Inside a foam model airplane, one carrier holds the control board and two servos, so they can be wired and tested before the fuselage is closed. Datum: its top face, centre line; y is the station aft of the nose.

- The fuselage halves close from both sides. Their foam rails are 38 mm apart, from station 81 to 161, and may be grooved 4 mm deep.
- Board 30 x 36 mm, centred at (0, 104), with its underside at z 3; screws at (±12, 119) and (0, 89).
- Servo outputs at (11, 144.5) and (−11, 139.5). Each case is 8 x 16 mm, from 4 mm behind its output to 12 ahead; lugs rest on z 0, with screws 5.9 behind and 13.9 ahead.
- Servo leads leave the inboard sides 8 mm ahead of the outputs, below the tray, and go up to the board.
- All screws 1.4 x 4 mm, thread-forming.
- Rods load each servo with up to 2.75 N. Keep it light. 20,000 a year.

The loads are small and mass counts, so this is a plate of ABS only 1 mm thick, injection moulded with all its bosses. ABS also takes thread-forming screws and glue.

At 44 mm wide it enters the foam 3 mm on each side, and its 72 mm length spreads the servos' push along the grooves.

Three bosses hold the board 3 mm up. The plate is too thin for the servos' screws, so bosses reach down to z −3.5 below each hole. All have 1.1 mm pilots.

The servos drop through openings 0.2 mm larger than their cases. A 4 mm notch beside each opening lets the lead pass as the servo goes in, and joins the middle window, through which the leads rise to the board. A second window under the board saves weight.

The model, in FreeCAD:

```python
"""Tray. Holds the board and both servos as one unit. The top face is z = 0."""

import math
import FreeCAD as App
import Part
from FreeCAD import Vector

DRAFT = 1
HINGE_Y = 515
PIVOT_Y = 510
TRAY_Y = 85
TRAY_L = 72
TRAY_W = 44
TRAY_T = 1
BOARD_Y = TRAY_Y + 19
BOARD_W = 30
BOARD_L = 36
BOARD_LIFT = 3
BOARD_SCREWS = [(-12, 15), (12, 15), (0, -15)]
SERVO_X, ELEVATOR_SERVO_Y = 11, TRAY_Y + 59.5
RUDDER_SERVO_Y = ELEVATOR_SERVO_Y - (HINGE_Y - PIVOT_Y)  # so that both rods are alike
SERVO_W = 8
SERVO_L = 16
SERVO_LUG = 1.9
SERVO_HOLES, SMALL_BOSS, SMALL_PILOT = (SERVO_W / 2 + SERVO_LUG, SERVO_W / 2 - SERVO_L - SERVO_LUG), 3.2, 1.1
LEAD_NOTCH, LEAD_Y = 4, -8  # a servo's lead leaves its inboard side so far from the output


def slab(x, y, w, l, r=0):
    """A block as thick as the tray, centred on (x, y), with corner radius r."""
    block = Part.makeBox(w, l, TRAY_T, Vector(x - w / 2, y - l / 2, -TRAY_T))
    if r:
        block = block.makeFillet(r, [e for e in block.Edges if e.BoundBox.ZLength > TRAY_T / 2])
    return block


def boss(d, z0, z1, draft=DRAFT):
    """A round boss of diameter d at z0, which narrows toward z1."""
    h = abs(z1 - z0)
    return Part.makeCone(d / 2, d / 2 - h * math.tan(math.radians(draft)), h, Vector(0, 0, z0), Vector(0, 0, z1 - z0))


def bore(d, z0, z1, lead):
    """A plain hole from its mouth at z0 to z1, with a lead-in chamfer."""
    axis = Vector(0, 0, math.copysign(1, z1 - z0))
    mouth = Part.makeCone(d / 2 + lead, d / 2, lead, Vector(0, 0, z0), axis)
    return mouth.fuse(Part.makeCylinder(d / 2, abs(z1 - z0) - lead, Vector(0, 0, z0) + axis * lead, axis))


SERVOS = [(SERVO_X, ELEVATOR_SERVO_Y), (-SERVO_X, RUDDER_SERVO_Y)]

tray = slab(0, TRAY_Y + TRAY_L / 2, TRAY_W, TRAY_L, 3)
for x, y in SERVOS:
    tray = tray.cut(slab(x, y + (SERVO_W - SERVO_L) / 2, SERVO_W + 0.2, SERVO_L + 0.2))
# lightening windows; the servo leads come up through the second
tray = tray.cut(slab(0, BOARD_Y, BOARD_W - 2, BOARD_L - 14, 3))
tray = tray.cut(slab(0, RUDDER_SERVO_Y - 3, 8, 28, 3))
for x, y in SERVOS:  # a notch passes each servo's lead as the servo goes in
    tray = tray.cut(slab(x / 2, y + LEAD_Y, SERVO_X / 2, LEAD_NOTCH))

for x, y in BOARD_SCREWS:
    place = Vector(x, BOARD_Y + y, 0)
    tray = tray.fuse(boss(SMALL_BOSS, 0, BOARD_LIFT).translated(place))
    tray = tray.cut(bore(SMALL_PILOT, BOARD_LIFT, -TRAY_T, 0.2).translated(place))
for x, y in SERVOS:
    for hole in SERVO_HOLES:
        place = Vector(x, y + hole, 0)
        tray = tray.fuse(boss(SMALL_BOSS, -TRAY_T, -3.5).translated(place))
        tray = tray.cut(bore(SMALL_PILOT, 0, -3.5, 0.2).translated(place))

result = tray.removeSplitter()
Part.show(result)
```
